A humanoid's arm hangs on a drive inside the torso, and this plate ties that drive to the torso's frame. Datum: the torso's middle at shoulder height, x forward, y left, z up.

- Left drive: its axis passes through x 22, y 183 and points 12° forward as it goes outward. The plate is clamped between reducer and motor, from 99.5 to 107.5 inboard of that point.
- The drive needs a bore of Ø60 and twelve M3 clearance holes on Ø67; its case is Ø74.
- Frame: front and back plates with inner faces at x = ±46. Each offers two M4 screws, at y 82 and z ±35.
- A cover takes four M3 screws on the outboard face, at 28 behind the drive's axis and ±36 high, and at 22 ahead and ±39.5 high.
- The right shoulder is the mirror image.
- Peak torque about the drive's axis: 92 N m.
- 80 a year.

The drive sits askew in a square frame, and that decides the shape. The plate is 8 thick and lies square to the drive's axis, while its two ends are faced parallel to the frame plates, 92 apart.

Over that width a 12° slant shifts the ends by almost 20 against each other, yet the screws lie at the same y front and back. So each end has two thick lugs, outboard at the front and inboard at the back, which bring metal round the M4 threads.

At 92 N m the ends push up and down with 92 / 0.092 = 1,000 N, or 500 N a screw. The threads are 11 deep in 7075.

Above and below the axis the plate is the same, so turned over it fits the right shoulder: one piece to program and stock. It is milled from plate on both sides, with an angle plate for the slanted ends.

The model, in CadQuery:

```python
"""Shoulder plate. Drawn about the left shoulder's axis, which is y here, from its point at x 22, y 183 of the brief; the right has the same piece, turned over.
Heights in the torso count from the waist, 442 below the brief's datum."""

import cadquery as cq

LEAD_IN = 0.4  # chamfer on seats, spigots and bores
SHOULDER, SWEEP = (22, 183, 442), 12  # in the torso, and how far its pitch axis points forward

# the drive held by the plate
CIRCLE, BOLTS, BOLT_CLEAR = 67, 12, 3.4
REDUCER, EYE, STATOR = 36.5, 8, 60

FIX = 3
CAGE = (46, 54)  # inner and outer faces of the front and back plates
SHOULDER_FACE = -63
SHOULDER_PLATE = (SHOULDER_FACE - REDUCER - EYE, SHOULDER_FACE - REDUCER)
SHOULDER_SCREWS = [(82, SHOULDER[2] + dz) for dz in (-35, 35)]
WELL_FIXES = [(x, t * z) for x, z in ((-28, 36), (22, 39.5)) for t in (-1, 1)]

inner, outer = SHOULDER_PLATE

# plate with the drive's bore, its case screws and the tapped holes for the cover
plate = (
    cq.Workplane("XZ", origin=(0, outer, 0))
    .rect(120, 88)
    .circle(STATOR / 2)
    .polarArray(CIRCLE / 2, 180 / BOLTS, 360, BOLTS)
    .circle(BOLT_CLEAR / 2)
    .pushPoints(WELL_FIXES)
    .circle(FIX / 2)
    .extrude(outer - inner)
    .faces("<Y")
    .edges("%CIRCLE")
    .edges(cq.selectors.RadiusNthSelector(-1))
    .chamfer(LEAD_IN)
)

# corner blocks for the screws from the front and back plates
front_pads = (
    cq.Workplane("XZ", origin=(0, inner, 0))
    .pushPoints([(48.5, -44), (48.5, 44)])
    .rect(43, 32)
    .extrude(-(outer + 10 - inner))
    .edges("|Y")
    .fillet(4)
)
rear_pads = (
    cq.Workplane("XZ", origin=(0, outer, 0))
    .pushPoints([(-51.5, -44), (-51.5, 44)])
    .rect(37, 32)
    .extrude(outer - inner + 11)
    .edges("|Y")
    .fillet(4)
)

# the room between the front and back plates, less their screws, drawn in the torso
cage = cq.Workplane("XY").box(2 * CAGE[0], 200, 88).translate((0, 100, SHOULDER[2]))
for s in (-1, 1):
    screws = (
        cq.Workplane("YZ", origin=(s * CAGE[0], 0, 0))
        .pushPoints(SHOULDER_SCREWS)
        .circle(4 / 2)
        .extrude(-s * 11)
    )
    cage = cage.cut(screws)
cage = cage.translate(tuple(-c for c in SHOULDER)).rotate((0, 0, 0), (0, 0, 1), SWEEP)

result = plate.union(front_pads).union(rear_pads).intersect(cage)
```
